This control surface steers a target aircraft from the rear of its left fin, turning 25° each way. Its hinge line is 321 mm long and swept 25°; the fin is about 15 mm thick there at the bottom and 13 mm at the top, and its trailing edge lies 70 and 56 mm further aft. A 3 mm wire runs along the hinge through three fixed lugs, 6 mm wide and 7 mm across, at 31, 191 and 291 mm from the lower end. A 3 mm aluminium horn is bonded in at 159 mm, on the inboard side, and brings 0.18 N m. The lugs sit on plywood, and strong sun heats everything. Parts up to 380 mm can be printed; 100 are needed a year.

Low weight behind the hinge and a tapered, swept shape point to a hollow print. Its ends lie aslant to the hinge, which makes the surface about 348 mm long; that still fits the printer in one piece, so I make it in PA12 with 1 mm walls, a round nose centred on the hinge and a trailing edge 2 mm thick.

Material stays solid round the three lugs and the horn, where the forces enter. A 3.3 mm bore runs through both end walls and the solid round the lugs. The wire goes in through one end, crosses the hollow nose between the lugs and stops 4 mm short of both ends. The horn's slot is 3.2 mm wide and reaches 2 mm past the middle, to give the glue depth.

Nylon grows more than plywood in the sun: over 160 mm and 40 °C by about 0.7 mm. So only the middle lug locates the surface, in a slot with 0.6 mm of play, while the outer slots have 3 mm. A 5 mm hole in each end lets out loose powder after printing, and water later.

CAD program (CadQuery, mm):

```python
"""Left rudder."""

import math
import cadquery as cq

BOND = 0.1  # glue line
WING_Z = 586  # also the axis of the booms
TAIL_Z, TAIL_Y, TAIL_CHORD, TAIL_THICK, TAIL_WALL = 960, 2165, 235, 25, 0.8
ELBOW_R = 15  # of the corner between fin and tailplane
FIN_TOP = TAIL_Z - WING_Z - ELBOW_R
FIN_ROOT, FIN_Y, FIN_CHORD, FIN_THICK = 24, 1885, 373, 36  # where the skins begin, over the boom's axis
FIN_HEAD = 320  # where they end
HINGE_D = 3
LUG_W = 6
LUG_R = 3.5
FLAP_WALL = 1
FLAP_EDGE = 2
LUG_PLAY, LUG_FLOAT = 0.6, 3  # the middle lug locates a surface; the slots of the outer two let the nylon grow and shrink
HORN_T, HORN_FOOT = 3, (5, 23, 2)  # the tongue: from, to, and how far past the middle

SPAN, CHORDS = (FIN_ROOT + 3, FIN_HEAD - 3), (70, 56)
LUGS, HORN = (55, 200, 290), 171


def root(f, low, high):
    """Where f changes its sign between low and high."""
    rising = f(low) < 0
    for _ in range(24):
        mid = (low + high) / 2
        low, high = (mid, high) if (f(mid) < 0) == rising else (low, mid)
    return low


def block(xs, ys, zs):
    """A box between two x, two y and two z."""
    sizes = [b - a for a, b in (xs, ys, zs)]
    return cq.Workplane("XY").box(*sizes, centered=False).translate((xs[0], ys[0], zs[0]))


def row(x):
    """Leading edge, chord and half the thickness of the fin at the station x."""
    f = (x - FIN_ROOT) / (FIN_TOP - FIN_ROOT)
    first, last = (FIN_Y, FIN_CHORD, FIN_THICK / 2), (TAIL_Y, TAIL_CHORD, TAIL_THICK / 2)
    return [a + (b - a) * f for a, b in zip(first, last)]


def tail_y(x):
    """The y of the fin's trailing edge."""
    lead, chord, _ = row(x)
    return lead + chord


def point(x, t):
    """The y and z of a point of the NACA four-digit outline; t runs from nose (0) to tail (1)."""
    lead, chord, high = row(x)
    chord, high = chord - 2 * TAIL_WALL, high - TAIL_WALL
    z = high * (2.969 * t - 1.26 * t ** 2 - 3.516 * t ** 4 + 2.843 * t ** 6 - 1.036 * t ** 8)
    rise = high * (2.969 - 2.52 * t - 14.064 * t ** 3 + 17.058 * t ** 5 - 8.288 * t ** 7)
    out = TAIL_WALL / math.hypot(rise, 2 * chord * t)
    return lead + TAIL_WALL + chord * t * t - rise * out, z + 2 * chord * t * out


def half_depth(x, y):
    """Half the distance between the skins."""
    return point(x, root(lambda t: point(x, t)[0] - y, 0, 1))[1]


# The rudder's own z is the hinge line, its x runs aft.
ENDS = [cq.Vector(x, tail_y(x) - chord, 0) for x, chord in zip(SPAN, CHORDS)]
RADII = [half_depth(end.x, end.y) for end in ENDS]
WAY, LENGTH = (ENDS[1] - ENDS[0]).normalized(), (ENDS[1] - ENDS[0]).Length
AFT = cq.Vector(0, 0, 1).cross(WAY)
PLACE = cq.Plane(origin=ENDS[0], xDir=AFT, normal=WAY)  # where it lies on the fin


def along(x):
    """How far along the hinge the station x lies."""
    return (x - SPAN[0]) / WAY.x


def section(z, inset):
    """A round nose, and flat flanks to the trailing edge."""
    r = RADII[0] + (RADII[1] - RADII[0]) * z / LENGTH
    a, b = (PLACE.toLocalCoords(cq.Vector(x, tail_y(x), 0)) for x in SPAN)
    chord, edge = a.x + (b.x - a.x) * (z - a.z) / (b.z - a.z), FLAP_EDGE / 2
    lean = math.asin(r / math.hypot(chord, edge)) - math.atan2(edge, chord)
    r, edge = r - inset, edge / 2 if inset else edge
    tail = (r - edge * math.cos(lean)) / math.sin(lean)
    x, y = r * math.sin(lean), r * math.cos(lean)
    return (
        cq.Workplane("XY", origin=(0, 0, z))
        .moveTo(x, y)
        .threePointArc((-r, 0), (x, -y))
        .lineTo(tail, -edge)
        .lineTo(tail, edge)
        .close()
        .val()
    )


def wedge(first, last, inset=0.0):
    """Its body between two stations."""
    long = cq.Solid.makeLoft([section(z, inset) for z in (-50, LENGTH + 50)], True)
    stations = block((first, last), (0, 3000), (-50, 50)).val().moved(PLACE.location.inverse)
    return cq.Workplane(obj=long).intersect(cq.Workplane(obj=stations))


first, last = SPAN
horn, (front, back, past) = along(HORN), HORN_FOOT

hollow = (
    wedge(first + 1.5, last - 1.5, FLAP_WALL)
    .cut(cq.Workplane("XY").pushPoints([(0, 0, along(x)) for x in LUGS]).box(16, 40, LUG_W + 10))
    .cut(block((front - 2, back + 3), (-20, 20), (horn - 4, horn + 4)))
)

piece = wedge(first, last).cut(hollow)
for x in LUGS:
    width = LUG_W + (LUG_PLAY if x == LUGS[1] else LUG_FLOAT)
    piece = piece.cut(cq.Workplane("XY", origin=(LUG_R + 0.7 - 10, 0, along(x))).box(20, 40, width))
piece = piece.cut(cq.Workplane("XY").cylinder(3 * LENGTH, (HINGE_D + 0.3) / 2))
for x in SPAN:  # drains
    piece = piece.cut(cq.Workplane("XY", origin=(14, 0, along(x) - 14 * AFT.x / WAY.x)).cylinder(12, 2.5))
piece = piece.cut(
    block((front - BOND, back + BOND), (-past, 20), (horn - HORN_T / 2 - BOND, horn + HORN_T / 2 + BOND))
)

result = piece
```
